In a bench chiller, a fan draws air from the case and blows it through a ducted condenser and out of a vented rear panel. The vents reach past the duct, so warm air could return to the case beside it. This part prevents that.

Positions count from the duct's middle, on the panel's inner face.
- 1,500 a year
- Duct: 189 × 233 mm inside, with an edge 1 mm thick that ends 4 mm from the panel
- Condenser fins begin 7 mm from the panel
- Vent field: 238 × 224 mm, centred on the duct
- Vents in front of the fins stay open, apart from a narrow margin at the duct's edge
- The panel is fitted after the duct, pushed straight toward it
- Free panel surface: 128 mm to either side, 129 mm up and down

The seal has two jobs: close the gap between duct and panel, and blank the vents outside the duct. One frame of closed-cell EPDM foam does both. It is die-cut from sheet and glued to the panel, so it goes on with it.

The foam is 6 mm thick in a 4 mm gap. The duct's edge sinks 2 mm into it, which takes up unevenness in two sheet-metal parts. Uncompressed, it still ends 1 mm short of the fins.

The opening is 185 × 228 mm. At the sides the foam reaches 2 mm inside the duct, so the thin edge always lands on it. In height the opening is larger than the 224 mm vent field, so no row is lost.

The outside is 242 × 245 mm. The side strips are 29 mm wide and run about 2 mm past the last vents. Above and below there are no vents to blank, and 8.5 mm is enough to meet the duct's edge.

The part in CadQuery (millimetres):

```python
"""Vent seal."""

from math import cos, radians
import cadquery as cq

VENT_PITCH = 5
VENT_COLUMNS = 28
VENT_STEP = 2 * VENT_PITCH * cos(radians(30))
FIN = (48, 232)
FIN_T = 0.15
FIN_PITCH = 2.1
FINS = 91
PACK_X = ((FINS - 1) * FIN_PITCH + FIN_T) / 2
DUCT_H = FIN[1] + 3
VENT_SEAL_T = 6

opening = (
    cq.Workplane("XY")
    .rect(2 * PACK_X - 4, DUCT_H - 7)
    .extrude(VENT_SEAL_T)
    .edges("|Z")
    .fillet(2)
)

seal = (
    cq.Workplane("XY")
    .rect(VENT_COLUMNS * VENT_STEP, DUCT_H + 10)
    .extrude(VENT_SEAL_T)
    .edges("|Z")
    .fillet(2)
    .cut(opening)
)

result = seal
```
